- Two of these pieces together make the upright tube that carries a robot's camera head.
- Datum: the tube's axis, on the upper face of its foot plate.
- The foot plate and the plate on top are aluminium, 8 mm thick and 556 mm apart. The top plate is eight-sided, 180 mm across flats, with 18 mm corner cuts rounded to 7 mm.
- The robot's shell lifts off over the tube. Its opening has the same shape, 183 mm across flats.
- The head's cables run inside.
- Load: a 200 N push from any side, 778 mm above the datum, so 156 N m at the foot.
- Rain, sun and knocks; the tube is in full view.
- Number needed: 120 a year.

A closed eight-sided tube can't come off a press brake in one piece, because it would shut round the punch. Split along the middle of two opposite faces, it becomes two identical open shapes with four 45 degree bends each. All bends are parallel, and the seams lie on flats, where they are easy to dress. The shell's opening leaves only 1.5 mm a side, so nothing may stand proud.

The sheet is 3 mm 5052, which folds and welds well. An inside radius of 4 mm gives 7 mm outside, the same as the top plate's corners.

Strength isn't the limit. The two faces across the push alone hold the stress at the foot to about 2 MPa. The wall is there for knocks and for welding to 8 mm plates.

The part in build123d (millimetres):

```python
"""Column half."""

import math
from build123d import *

SEAM = 0.2
FOAM_GAP = 2


def octagon(size, cut):
    a, b = size / 2, size / 2 - cut
    return [(a, b), (b, a), (-b, a), (-a, b), (-a, -b), (-b, -a), (b, -a), (a, -b)]


TUB_TOP = 448
LID_T = 2
LID_TOP = TUB_TOP + FOAM_GAP + LID_T
PEDESTAL_H = 42
COLUMN, COLUMN_CUT, COLUMN_T, COLUMN_TOP, COLUMN_PLATE_T = 180, 18, 3, 1066, 8
FOOT_Z = LID_TOP + PEDESTAL_H
COLUMN_L = COLUMN_TOP - FOOT_Z - 2 * COLUMN_PLATE_T


def edges_of(points):
    return list(zip(points, [*points[1:], points[0]]))


def normal_of(points):
    return sum((a.cross(b) for a, b in edges_of(points)), Vector()).normalized()


def in_line(first, second):
    """Whether two edges lie on one line and overlap."""
    (a, b), way = first, (first[1] - first[0]).normalized()
    start, end = sorted((p - a).dot(way) for p in second)
    return all((p - a).cross(way).length < 0.001 for p in second) and min(end, (b - a).length) - max(start, 0) > 1


def folded(facets, t, inside, beside=(), radius=None):
    """Sheet metal: a base facet and flanges, each bent about its first edge. The corners lie on the face that looks away from inside.
    Edges that meet another facet, or one of those beside the piece, are set back for a weld."""
    radius = radius or t

    def outward(points):
        points = [Vector(p) for p in points]
        return points if normal_of(points).dot(points[0] - Vector(inside)) > 0 else points[::-1]

    faces, bends = [outward(facets[0])], []
    for points in ([Vector(p) for p in facet] for facet in facets[1:]):
        parent, k, (a, b) = next((i, k, edge) for i, face in enumerate(faces) for k, edge in enumerate(edges_of(face)) if in_line(edge, points[:2]))
        bends.append((parent, k, len(faces)))
        faces.append(points if (points[1] - points[0]).dot(b - a) < 0 else [points[1], points[0], *points[:1:-1]])
    everything = faces + [outward(facet) for facet in beside]

    def fold(i, k, j):
        """The angle from facet i to facet j at edge k, and whether the corner is an outside one."""
        (a, b), n, m = edges_of(faces[i])[k], normal_of(faces[i]), normal_of(everything[j])
        return n.get_angle(m), n.cross(m).dot(b - a) > 0

    def setback(i, k):
        for j in [c for p, e, c in bends if (p, e) == (i, k)] + [p for p, _, c in bends if (c, 0) == (i, k)]:
            angle, convex = fold(i, k, j)
            return (radius + t * convex) * math.tan(math.radians(angle / 2))
        for j, other in enumerate(everything):
            if j != i and any(in_line(edges_of(faces[i])[k], edge) for edge in edges_of(other)):
                angle, convex = fold(i, k, j)
                return t * convex * math.tan(math.radians(angle / 2)) + SEAM / (1 if j < len(faces) else 4)
        return 0

    flats = []
    for i, face in enumerate(faces):
        inward = [(normal_of(face).cross(b - a).normalized(), setback(i, k)) for k, (a, b) in enumerate(edges_of(face))]
        flats.append([p + (m * (s - m.dot(n) * u) + n * (u - m.dot(n) * s)) / (1 - m.dot(n) ** 2) for p, (m, s), (n, u) in zip(face, inward[-1:] + inward, inward)])
    with BuildPart() as sheet:
        for flat in flats:
            extrude(Face(Wire.make_polygon(flat)), t, dir=-normal_of(flat))
        for i, k, j in bends:
            (a, b), n, (angle, convex) = edges_of(flats[i])[k], normal_of(faces[i]), fold(i, k, j)
            way = (b - a).normalized()
            start, end = sorted((p - a).dot(way) for p in flats[j][:2])
            p, q = a + way * max(start, 0), a + way * min(end, (b - a).length)
            revolve(Face(Wire.make_polygon([p, q, q - n * t, p - n * t])), Axis(p - n * (radius + t) if convex else p + n * radius, way if convex else -way), angle)
    return sheet.part


def strip(line, start, end, point, first=0):
    """The facets of a piece whose bends are all parallel: its section line, from start to end along them; segment first stays flat."""
    pairs = list(zip(line, line[1:]))
    ordered = pairs[first:] + [(b, a) for a, b in pairs[:first]][::-1]
    return [[point(a, start), point(a, end), point(b, end), point(b, start)] for a, b in ordered]


def along_z(p, z):
    return (*p, z)


line = [(COLUMN / 2, 0), *octagon(COLUMN, COLUMN_CUT)[:4], (-COLUMN / 2, 0)]
with BuildPart() as part:
    add(folded(strip(line, 0, COLUMN_L, along_z, 2), COLUMN_T, (0, 0, 0), radius=4))

result = part.part
```
